Each of 200,000 small servo units a year carries its type marking on the roof.

- The roof has a flat recess of 10.6 x 15.6 mm, 0.2 mm deep, with 0.5 mm corner radii. The roof is moulded glass-filled nylon.
- The marking must not stand above the recess, where fingers would peel it.
- It is put on by hand as the last step, after the unit has been tested.
- Conditions: indoors, handled by children, now and then a trace of gear grease.

Self-adhesive PET film suits this: it takes print, and grease doesn't soften it as it would paper. Steel-rule dies cut it from the roll, which is cheap at this volume and leaves the labels on their backing for the assembler.

The outline is 10.3 x 15.3 mm. That leaves 0.15 mm all round in the recess, enough to place it by hand without an edge riding up the wall. The corners have the same 0.5 mm radius as the recess, so no point is left to lift.

At 0.1 mm thick, the film lies 0.1 mm below the rim.

CAD program (CadQuery, mm):

```python
"""Label."""

import cadquery as cq

label_length = 10.3
label_width = 15.3
label_corner = 0.5
label_thickness = 0.1

result = (
    cq.Workplane("XY")
    .rect(label_length, label_width)
    .extrude(label_thickness)
    .edges("|Z")
    .fillet(label_corner)
)
```
